The lower half of a toy quadcopter's slide-in battery case holds a 20 × 47 × 8.5 mm lithium cell and, ahead of it, a 20 × 13.5 mm board whose underside is 8.4 mm above the bay's floor; a lid meets it 5.6 mm up, and 300,000 are needed a year. From the middle of the bay's front wall, at floor level, the bay is 23 mm wide, 11.35 mm high and open at the tail 63.7 mm back, and from 32 mm back a channel 16 mm wide and 5.5 mm deep runs under it to a sill, whose inner face is 62 mm back and whose top is 3.7 mm down across a notch 10.2 mm wide; beside the notch the tail wall rises to the bay's floor. Two contacts press down on the board with 2.4 N each, the case must lock behind the sill and come free with one finger, and nothing may reach the cell from outside.

The case must be closed round the cell and still have a springy latch. I mould both in ABS as one piece.

The tray is 22.5 mm wide with 0.9 mm walls, and its front edge is chamfered to find the bay. It ends 5 mm outside the tail, as a grip.

The latch is a tongue under the floor, 9 mm wide and 24 mm long. It thins from 2.2 mm at the root to 1.1 mm, which spreads the bending, and two gussets lead its root into the floor. Its barb overlaps the sill by 1.2 mm. About 3 N on the ribbed tab should free it; that is to be tested.

A latch cut out of the floor would leave a hole under the cell. Here a slide from each side forms the gap above the tongue, so the floor stays whole.

Four posts carry the board against the contacts, and a low wall stops the cell. A groove round the rim takes the lid's ridge for ultrasonic welding.

Below the rim, each post stands in a foot that joins it to the side wall, and the front two to the front wall as well. Without the feet, slits at most 0.12 mm wide would part the posts from these walls, and steel that thin would not last in the mould. The feet end level with the rim, so that the lid still passes over the posts.

The model, in FreeCAD:

```python
"""Battery tray, in the aircraft's coordinates: y points to the tail and z up.

The middle of the bay's front wall, at floor level, lies at (0, -20.7, 30).
"""

import math
import FreeCAD as App
import Part
from FreeCAD import Vector

SIDES = (1, -1)                       # left, right
FAR = 150                             # reach of cutting tools
WALL = 1.0
DRAFT = 1.0
MOUTH_CHAMFER = 0.6
BOARD_T = 0.8
PACK_X, PACK_Y, PACK_Z, PACK_WALL = 11.25, (-20.55, 48.2), (30.05, 35.6, 41.1), 0.9
PACK_GRIP = (7, 44.2)
WELD_RIDGE, WELD_MELT = (0.56, 0.16, 0.35), 0.05   # the lid's energy director: width at root and tip, height; how far each flank melts into the tray's narrower groove
CELL_Y = -4
CELL_Z = PACK_Z[0] + WALL
PACK_BOARD_Y = (-19.5, -6)
PAD_Z = 39.2
LATCH_X = 4.5
LATCH_Y = (24, 48)
LATCH_Z = 26.5
LATCH_T = (2.2, 1.1)
LATCH_CATCH = 41
LATCH_BARB = 1.4
LATCH_GUSSET, LATCH_RIBS = 11, (44.2, 45.8, 47.4)


def tan(degrees):
    return math.tan(math.radians(degrees))


def both(half):
    """A whole outline from its left half."""
    return [*half, *((-x, y) for x, y in reversed(half))]


def rect(x0, x1, y0, y1):
    return [(x0, y0), (x1, y0), (x1, y1), (x0, y1)]


def inset(points, by):
    """An anticlockwise outline with each side moved inward."""
    out = []
    for a, b, c in zip([points[-1], *points], points, [*points[1:], points[0]]):
        u, v = (Vector(*b) - Vector(*a)).normalize(), (Vector(*c) - Vector(*b)).normalize()
        p = Vector(*b) + Vector(-u.y - v.y, u.x + v.x, 0) * (by / (1 + u.dot(v)))
        out.append((p.x, p.y))
    return out


def outline(points, level, r=0):
    """The closed wire through points, at a height, with corners of radius r."""
    points = [Vector(x, y, level) for x, y in points]
    corners = []
    for a, b, c in zip([points[-1], *points], points, [*points[1:], points[0]]):
        u, v = (a - b).normalize(), (c - b).normalize()
        half = u.getAngle(v) / 2
        run, rise = r / math.tan(half), r / math.sin(half) - r
        corners.append([b + u * run, b + (u + v).normalize() * rise, b + v * run])
    edges = []
    for this, following in zip(corners, [*corners[1:], corners[0]]):
        if r:
            edges.append(Part.Arc(*this).toShape())
        edges.append(Part.makeLine(this[2], following[0]))
    return Part.Wire(edges)


def stack(*levels):
    """The ruled solid through levels of (outline, height, corner radius)."""
    return Part.makeLoft([outline(*level) for level in levels], True, True)


def tapered(points, z0, z1, angle=DRAFT, r=0):
    """An outline at z0 that narrows by its draft toward z1."""
    return stack((points, z0, r), (inset(points, abs(z1 - z0) * tan(angle)), z1, r))


def rib(points, root, tip, angle=DRAFT / 2 + 0.1):
    """A rib, or the steel of a pocket, whose outline is given at its tip."""
    return tapered(points, tip, root, -angle)


def across(points, x0, x1):
    """A side view of (y, z) points, run from x0 to x1."""
    corners = [Vector(x0, y, z) for y, z in points]
    return Part.Face(Part.makePolygon([*corners, corners[0]])).extrude(Vector(x1 - x0, 0, 0))


def paired(*shapes):
    """Left-hand features and their mirror images."""
    return [*shapes, *(s.mirror(Vector(0, 0, 0), Vector(1, 0, 0)) for s in shapes)]


def lead_in(y, z, way):
    """The chamfer along an edge of the pack or its bay that lies at y, z. Way: the signs of y and z toward the open."""
    (dy, dz), c = way, MOUTH_CHAMFER
    return across([(y - dy * (c + 0.3), z + dz * 0.3), (y + dy * 0.6, z + dz * 0.3), (y + dy * 0.6, z - dz * (c + 0.6))], -FAR, FAR)


PACK_PLAN, PACK_ROOM = (both([(PACK_X, PACK_Y[0]), (PACK_X, PACK_GRIP[1] - more), (PACK_GRIP[0] - more, PACK_Y[1])]) for more in (0, 0.3))


def pack_skin(way, wall=0):
    """The tray (way -1) or the lid; with a wall, its room."""
    low, seam, high = PACK_Z
    end = (high if way > 0 else low) - way * wall
    return tapered(inset(PACK_ROOM if wall else PACK_PLAN, wall - 0.01 * bool(wall)), seam - way * bool(wall), end, 0.6, 1.2 - wall)


def latch_gap(side):
    """The room between latch and floor, which a slide forms from each side."""
    (root, tip), (thick, thin) = LATCH_Y, LATCH_T
    end = LATCH_Z + thin - (thick - thin) / (tip - root)
    gap = rib([(root, LATCH_Z + thick), (tip + 1, end), (tip + 1, PACK_Z[0]), (root, PACK_Z[0])], side * 25, 0, 0.55)
    upright = App.Rotation(Vector(0, 1, 0), Vector(0, 0, 1), Vector(1, 0, 0), "ZXY")
    return gap.transformed(App.Placement(Vector(0, 0, 0), upright).toMatrix())


def weld_ridge(less=0):
    """Round the lid's rim; less on each flank, the groove in the tray's rim."""
    (root, tip, height), seam = WELD_RIDGE, PACK_Z[1]

    def face(by, z):
        return inset(PACK_PLAN, PACK_WALL / 2 + by), z, 1.2 - PACK_WALL / 2 - by

    outer, inner = (stack(face(s * (root / 2 - less), seam), face(s * (tip / 2 - less), seam - height)) for s in (-1, 1))
    return outer.cut(inner)


low, seam, _ = PACK_Z
(root, tip), z, inner = LATCH_Y, LATCH_Z, PACK_X - PACK_WALL

room = pack_skin(-1, PACK_WALL).cut(Part.makeBox(40, 60 - (root - 2), CELL_Z - low, Vector(-20, root - 2, low)))
tray = pack_skin(-1).cut([room, weld_ridge(WELD_MELT), lead_in(PACK_Y[0], low, (-1, -1))])

# The latch, with its barb and the ribs on its tab
ribs = [point for y in LATCH_RIBS for point in ((y - 0.6, z), (y - 0.3, z - 0.6), (y + 0.3, z - 0.6), (y + 0.6, z))]
latch = across([(root - 2, low + 0.5), (root - 2, z + 0.6), (root - 1.4, z), (LATCH_CATCH - 3.2, z), (LATCH_CATCH - 0.5, z - LATCH_BARB), (LATCH_CATCH, z - LATCH_BARB),
                (LATCH_CATCH, z), *ribs, (tip, low - 1), (root + 1, low - 1), (root + 1, low + 0.5)], -LATCH_X, LATCH_X)
tray = tray.fuse(latch).removeSplitter()
tray = tray.cut([latch_gap(side) for side in SIDES])

# Two gussets lead the latch's root into the floor
gusset = [(root - LATCH_GUSSET, low + 0.3), (root - LATCH_GUSSET, low), (root - 1.5, z + 0.2), (root - 1.5, low + 0.3)]
tray = tray.fuse(paired(across(gusset, LATCH_X - 1.2, LATCH_X - 0.2))).removeSplitter()

# Posts under the board, which also locate the lid, and the wall ahead of the cell.
# Up to the rim, a foot joins each post to the walls; it ends short of the weld's groove
for y in (PACK_Y[0] + PACK_WALL + 0.15, PACK_BOARD_Y[1] - 1.6):
    post = rib(rect(inner - 1.1, inner - 0.15, y, y + 1.6), low + 0.5, PAD_Z - BOARD_T)
    foot = rib(rect(inner - 1.2, inner + 0.05, y - 0.2, y + 1.7), low + 0.5, seam)
    tray = tray.fuse(paired(post, foot)).removeSplitter()
tray = tray.fuse(rib(rect(-inner - 0.3, inner + 0.3, CELL_Y - 1.1, CELL_Y - 0.2), low + 0.5, seam - 1.5))

result = tray.removeSplitter()
Part.show(result)
```
